A drone's arm folds down at this bracket, between two plates. Datum: pivot axis and arm's centre plane; x outward, z up; mm.

- Plates: faces at z 0 and z 48, with M3 clearance holes at x −67 and −32.5, y ±23. The upper plate lacks the one at (−32.5, +23). The lower plate ends at x −21.
- Arm root: 40 wide over its bush flanges, on a 6 mm pin, swinging 82° down. Level, its end face stands at x −28 and reaches z 44.5. The rotor lifts 52 N, 465 out. Springs on the pin squeeze the bracket onto the flanges.
- Folded, the arm rests on a 6 mm dowel at x −6.4, z −26.1.
- Latch hook: 8 mm journal, 6 long, at x −50; it turns between z 40 and 48, from outward to 100° toward +y. Hub 19, tongue 14 wide, reach 31. An M6 ball plunger sits below it at x −34.
- Wires leave the arm inward at z 21.
- Outdoors. 800 a year.

Thrust turns the arm's root inward above the pin, so I place a 6 mm bridge at z 34 to 40 to meet it. At about 37 mm above the pin the force is 52 x 465 / 37 = 650 N. Each 5.95 mm cheek takes half at the pin: 325 / (6 x 5.95) = 9 MPa.

I mill it from solid 6061. The way between the cheeks is 40.1 mm wide and open to the rear for the wires. Each cheek has a 25 x 27 mm window between its screws.

The bridge also carries the hook's journal and the plunger. Above it, the block left on the −y side stops the hook when locked, and the cut flank of the other cheek stops it at 100°. That cheek is open where the hook swings.

The dowel is tight in one cheek and loose in the other, so the springs can close the cheeks.

The part in FreeCAD (millimetres):

```python
"""Hinge fork."""

import math
import FreeCAD as App
import Part
from FreeCAD import Vector

SIDES = (1, -1)


def sin(degrees):
    return math.sin(math.radians(degrees))


def cos(degrees):
    return math.cos(math.radians(degrees))


def tan(degrees):
    return math.tan(math.radians(degrees))


def turned(x, y, degrees):
    return x * cos(degrees) - y * sin(degrees), x * sin(degrees) + y * cos(degrees)


PITCH = {3: 0.5, 4: 0.7, 5: 0.8, 6: 1}
BLIND = {3: (7.5, 9.5), 4: (10, 12.5)}  # depth of the thread, and of the hole
INNER_R = 3.2  # left by a 6 mm cutter
PLAY = 0.05  # between each cheek and its bush flange
CORE_GAP = 48
FOLD = 82
PIN_D = 6
BUSH_T = 1
SOCKET_W, ROOT = 38, 28  # the socket's root face lies ROOT inboard of the pin
FORK_IN, FORK_OUT, FORK_BACK = SOCKET_W / 2 + BUSH_T + PLAY, 26, -72
FORK_BOSS, FORK_KNEE, FORK_TOE = 8.5, 16, -15
FORK_WINDOW, FORK_WINDOW_AT = (25, 27, 6), (-49.5, 20)
BRIDGE_Z, BRIDGE_T, BRIDGE_BACK = 40, 6, -62
FORK_FEET = [(x, s * 23) for x in (-67, -32.5) for s in SIDES]
FORK_TOPS = [p for p in FORK_FEET if p[0] < BRIDGE_BACK or p[1] < 0]  # the hook swings over the fourth
EAR_R = 7
STOP_D = 6
STOP_PRESS = 0.02
STOP_SLIP = 0.03
STOP_BOSS = 6.5
STOP_REACH = 25
STOP_AT = turned(STOP_REACH, -EAR_R - STOP_D / 2, -FOLD)  # the folded socket lies on this pin, which bears 100 N at the motor
LATCH_X, LATCH_SWING = -50, 100
HOOK_HUB = 19
HOOK_W = 14
JOURNAL_D = 8
DETENT_R = 16
PLUNGER_D = 6
DETENT_AT = (LATCH_X + DETENT_R, 0)


def prism(points, direction):
    return Part.Face(Part.makePolygon(points + points[:1])).extrude(direction)


def tapped(place, direction, d=3):
    """A blind tapped hole, drilled from place along direction."""
    thread, depth = BLIND[d]
    core = Part.makeCylinder((d - PITCH[d]) / 2, depth, place, direction)
    return core.fuse(Part.makeCylinder(d / 2, thread, place, direction))


side = [(FORK_BACK, 0), (FORK_TOE, 0), *[(STOP_AT[0] - s * STOP_BOSS, STOP_AT[1] - STOP_BOSS) for s in SIDES], (FORK_BOSS, -FORK_BOSS),
        (FORK_BOSS, FORK_BOSS), (-ROOT, FORK_KNEE), (-ROOT, CORE_GAP), (FORK_BACK, CORE_GAP)]
fork = prism([Vector(x, -FORK_OUT, z) for x, z in side], Vector(0, 2 * FORK_OUT, 0))
corners = [e for e in fork.Edges if abs(e.CenterOfMass.y) < 0.01
           and e.CenterOfMass.x > FORK_BACK + 0.01 and e.CenterOfMass.z < CORE_GAP - 0.01]
fork = fork.makeFillet(STOP_BOSS, corners)

length, height, radius = FORK_WINDOW
window = Part.makeBox(length, 4 * FORK_OUT, height,
                      Vector(FORK_WINDOW_AT[0] - length / 2, -2 * FORK_OUT, FORK_WINDOW_AT[1] - height / 2))
window = window.makeFillet(radius, [e for e in window.Edges if abs(e.CenterOfMass.y) < 0.01])
fork = fork.cut(window)

# the way for socket and wires, under the bridge
way = Part.makeBox(-4 * FORK_BACK, 2 * FORK_IN, 2 * CORE_GAP,
                   Vector(2 * FORK_BACK, -FORK_IN, BRIDGE_Z - BRIDGE_T - 2 * CORE_GAP))
fork = fork.cut(way)

back = Part.makeBox(-FORK_BACK, 2 * FORK_IN, CORE_GAP, Vector(BRIDGE_BACK + FORK_BACK, -FORK_IN, 0))
back = back.makeFillet(INNER_R, [e for e in back.Edges if abs(e.CenterOfMass.z - CORE_GAP / 2) < 0.01])
fork = fork.cut(back)

# the hook's room, with a stop at each end of its swing
flank = [(LATCH_X - HOOK_W / 2 / sin(LATCH_SWING) + y / tan(LATCH_SWING), y) for y in (2 * FORK_OUT, FORK_IN)]
block = LATCH_X + HOOK_HUB / 2 + 3
outline = [*flank, (2 * FORK_BACK, FORK_IN), (2 * FORK_BACK, -FORK_IN), (block, -FORK_IN), (block, -HOOK_W / 2), (0, -HOOK_W / 2), (0, 2 * FORK_OUT)]
room = prism([Vector(x, y, BRIDGE_Z) for x, y in outline], Vector(0, 0, CORE_GAP))
room = room.makeFillet(INNER_R, [e for e in room.Edges if abs(e.CenterOfMass.x - block) < 0.01
                                 and abs(e.CenterOfMass.y + FORK_IN) < 0.01])
fork = fork.cut(room)

UP, DOWN = Vector(0, 0, 1), Vector(0, 0, -1)
fork = fork.cut(Part.makeCylinder(JOURNAL_D / 2, 2 * CORE_GAP, Vector(LATCH_X, 0, BRIDGE_Z - CORE_GAP), UP))
fork = fork.cut(Part.makeCylinder(PLUNGER_D / 2, BRIDGE_T, Vector(*DETENT_AT, BRIDGE_Z), DOWN))
for (x, z), d in (((0, 0), PIN_D), (STOP_AT, STOP_D - STOP_PRESS)):
    fork = fork.cut(Part.makeCylinder(d / 2, 4 * FORK_OUT, Vector(x, -2 * FORK_OUT, z), Vector(0, 1, 0)))
fork = fork.cut(Part.makeCylinder((STOP_D + STOP_SLIP) / 2, FORK_OUT, Vector(STOP_AT[0], 0, STOP_AT[1]), Vector(0, -1, 0)))
for x, y in FORK_TOPS:
    fork = fork.cut(tapped(Vector(x, y, CORE_GAP), DOWN))
for x, y in FORK_FEET:
    fork = fork.cut(tapped(Vector(x, y, 0), UP))

result = fork.removeSplitter()
Part.show(result)
```
